A robot's folding leg has a thigh made of two side plates joined by folded channels. Yours is the left plate, which takes all the drive torque: 1,200 N m in its plane.

Origin on the hip axis, x toward the knee axis at 475, y up; inner face is z = 0.

- Hip reducer: 126 pilot, eight M8 screws on a 70 radius. Knee reducer: 131 pilot, eight M8 on a 72.5 radius. On both circles the screws stand at 45, 75, 135, 165, 225, 255, 315 and 345°. They enter from inside.
- Top channel: M6 at (98.3, 49.4), (192.3, 50.8), (286.3, 52.2), (380.3, 53.6). Bottom channel: M6 at (96, -43), (161, -43), (226, -43). The threads are in the channels.
- A 3 mm side cover must lie flush outside, on M4 screws at x = 100 and 375, y = ±20.
- The shin's plate swings past at z = 17.5.

Outdoors, rain. One per robot, 40 a year.

Two accurate bores 475 mm apart, threads and a flush cover all lie in one flat piece, so it is milled from 15 mm plate on both sides. That leaves 2.5 mm to the passing shin.

7075 suits the sixteen M8 threads that carry the reducers' torque. The ends are discs of 79 radius; round the knee this leaves only 2.5 mm outside the threads, the tightest place on the plate.

Between the joints, two pockets take the middle down to 4 mm and keep thick bands above and below, with a 12 mm rib between the pockets. Beyond mid-length, where the plate is shallowest, the section has about 1.8 million mm⁴: 1,200,000 × 68 / 1,800,000 = 45 MPa.

A 3 mm recess inside an 8 mm rim takes the cover. The channels' M6 heads sink into counterbores under it, with 5.8 mm of metal left beneath each. The outline is chamfered by 0.5, since hands meet it.

CAD program (CadQuery, mm):

```python
"""Thigh drive plate. Here z counts from the robot's middle plane: the inner face, the brief's z = 0, lies at z = 68."""

import math
import cadquery as cq

LINK = 475  # shin and thigh, axis to axis


def sin(degrees):
    return math.sin(math.radians(degrees))


def cos(degrees):
    return math.cos(math.radians(degrees))


def ring_of(radius, count, start=0.0):
    """Points on a bolt circle."""
    return [(radius * cos(start + 360 * k / count), radius * sin(start + 360 * k / count)) for k in range(count)]


CLEAR = {6: 6.6}  # ISO 273 medium
SPOT = {6: 11}  # counterbores
MILLED_EDGE = 0.5

INNER_PLATE = (68, 83)
PANEL_T, PANEL_RIM = 3, 8  # side covers lie flush in the plates
WEB_BOLT = 24
WEB_SEAT = 5.8

KNEE = {"n": 160, "pilot": 131}
HIP = {"n": 155, "pilot": 126}
THIGH_R = 79
THIGH_UNDER = 67
THIGH_TOP = 72
BELLY = 246
THIGH_SLOPE = math.degrees(math.atan((THIGH_R - THIGH_TOP) / LINK))
THIGH_WEBS = {
    "Thigh top web": (cq.Location((0, THIGH_TOP, 0), (0, 0, 1), THIGH_SLOPE) * cq.Location((76, 0, 0)), (22, 116, 210, 304)),
    "Thigh bottom web": (cq.Location((BELLY, -THIGH_UNDER, 0), (0, 0, 1), 180), (20, 85, 150)),
}
THIGH_PANEL_SCREWS = [(100, 20), (100, -20), (LINK - 100, 20), (LINK - 100, -20)]


def thigh_outline(thick):
    band = [(0, THIGH_TOP), (0, -THIGH_UNDER), (BELLY + 6, -THIGH_UNDER), (BELLY + 70, -48), (LINK, -48), (LINK, THIGH_R)]
    level = cq.Workplane("XY", origin=(0, 0, inner))
    return (
        level.pushPoints([(0, 0), (LINK, 0)]).circle(THIGH_R).extrude(thick)
        .union(level.polyline(band).close().extrude(thick))
        # the knee's upper corner is almost tangent and stays as it is
        .edges("|Z").filter(lambda e: 0 < e.Center().x < LINK - 5)
        .fillet(30)
    )


def thigh_window(depth):
    points = [
        (88, THIGH_TOP - 7),
        (88, PANEL_RIM - THIGH_UNDER),
        (BELLY + 4, PANEL_RIM - THIGH_UNDER),
        (BELLY + 68, -40),
        (LINK - 88, -40),
        (LINK - 88, THIGH_R - 10),
    ]
    return (
        cq.Workplane("XY", origin=(0, 0, floor))
        .polyline(points).close().extrude(depth)
        .edges("|Z").filter(lambda e: 100 < e.Center().x < LINK - 100).fillet(20)
        .edges("|Z").edges("<X or >X").fillet(10)
    )


def web_bolts(webs):
    return [(at * cq.Location((x, -WEB_BOLT, 0))).toTuple()[0][:2] for at, bolts in webs.values() for x in bolts]


inner, outer = INNER_PLATE
floor = outer - PANEL_T

plate = thigh_outline(outer - inner).faces("<Z or >Z").edges().chamfer(MILLED_EDGE)

# recess for the side cover
plate = plate.cut(thigh_window(PANEL_T))
plate = plate.newObject(plate.faces(">Z").val().innerWires()).edges().chamfer(MILLED_EDGE)

# pockets
for x0, x1 in ((112, 232), (244, 363)):
    pocket = (
        cq.Workplane("XY", origin=((x0 + x1) / 2, 4, inner + 4))
        .rect(x1 - x0, 68).extrude(outer - inner)
        .edges("|Z").fillet(12)
    )
    plate = plate.cut(pocket)

# web bolts and panel screws
recess = cq.Workplane("XY", origin=(0, 0, floor))
plate = plate.copyWorkplane(recess).pushPoints(web_bolts(THIGH_WEBS)).cboreHole(CLEAR[6], SPOT[6], floor - inner - WEB_SEAT)
plate = plate.copyWorkplane(recess).pushPoints(THIGH_PANEL_SCREWS).hole(4)

# seats of the reducers' cases
for x, j in ((0, HIP), (LINK, KNEE)):
    seat = cq.Workplane("XY", origin=(x, 0, outer))
    case_holes = [p for k, p in enumerate(ring_of(j["n"] / 2 - 7.5, 12, 15)) if k % 3]
    plate = plate.copyWorkplane(seat).hole(j["pilot"])
    plate = plate.copyWorkplane(seat).pushPoints(case_holes).hole(8)

result = plate
```
